A gauge pointer is joined to its shaft by this piece, which must grip by friction, let the pointer be set at any angle, and come off with a puller. Measured from the pointer's back face, forward positive, the pointer is a 0.5 mm aluminium sheet with a 4.0 mm hole and an 8.5 mm boss; the shaft ends at +1.1, where it is 1.44 mm thick, and grows by 1:50 toward the back over 5.8 mm; the dial lies from -2.8 to -2.0 with a 5 mm hole, and the window at +2.7. The torque is at most 0.06 N mm, the fill is glycol, the front of the piece is in plain view, and 20,000 are made a year.

The shaft already has the taper, so the hub needs only a parallel bore of 1.5 mm, which is easy to size accurately. It touches at its mouth, 2.7 mm behind the pointer, where the shaft measures 1.52 mm: 0.02 mm tight, enough for so small a torque. On a 1:50 taper an error of 0.01 mm in diameter moves the pointer 0.5 mm along the shaft, and the 1.7 mm between lip and dial allows for that.

It is turned from lead-free brass C260, because the lip behind the pointer is upset from the neck and a leaded brass could crack. The staked lip is 4.8 mm across and holds the sheet against a 5.4 mm head. Behind it a 2.6 mm sleeve reaches into the dial's hole with 1.2 mm to spare all round. Nickel plating finishes the visible head.

The part in build123d (millimetres):

```python
"""Hub. As staked behind the pointer."""

from build123d import *

POINTER_T = 0.5
HUB_HEAD_D, HUB_HEAD_H, HUB_CHAMFER = 5.4, 0.6, 0.2
HUB_BORE = 1.5
HUB_NECK_D, HUB_SLEEVE_D, HUB_L, HUB_LIP_D, HUB_LIP_H = 4, 2.6, 2.7, 4.8, 0.3
HUB_TOP = POINTER_T + HUB_HEAD_H
STAKE_PLAY = 0.1


def outline(corners):
    """A face from corners (x, y) and rounded corners (x, y, radius)."""
    with BuildSketch(mode=Mode.PRIVATE) as sketch:
        with BuildLine():
            Polyline([corner[:2] for corner in corners], close=True)
        make_face()
        for corner in corners:
            if len(corner) == 3:
                fillet(sketch.vertices().sort_by_distance(corner[:2])[0], corner[2])
    return sketch.sketch


def turned(corners):
    """A body of revolution about z from a half section (r, z)."""
    with BuildPart(mode=Mode.PRIVATE) as body:
        with BuildSketch(Plane.XZ):
            add(outline(corners))
        revolve(axis=Axis.Z)
    return body.part


def hub_profile(lip_d, lip_h):
    """z = 0 is the pointer's back."""
    neck_r = (HUB_NECK_D - STAKE_PLAY) / 2
    return [(HUB_BORE / 2, -HUB_L), (HUB_SLEEVE_D / 2, -HUB_L), (HUB_SLEEVE_D / 2, -lip_h), (lip_d / 2, -lip_h),
            *([(lip_d / 2, 0), (neck_r, 0)] if lip_d > HUB_NECK_D else []), (neck_r, POINTER_T), (HUB_HEAD_D / 2, POINTER_T),
            (HUB_HEAD_D / 2, HUB_TOP - HUB_CHAMFER), (HUB_HEAD_D / 2 - HUB_CHAMFER, HUB_TOP), (HUB_BORE / 2, HUB_TOP)]


with BuildPart() as hub:
    add(turned(hub_profile(HUB_LIP_D, HUB_LIP_H)))

result = hub.part
```
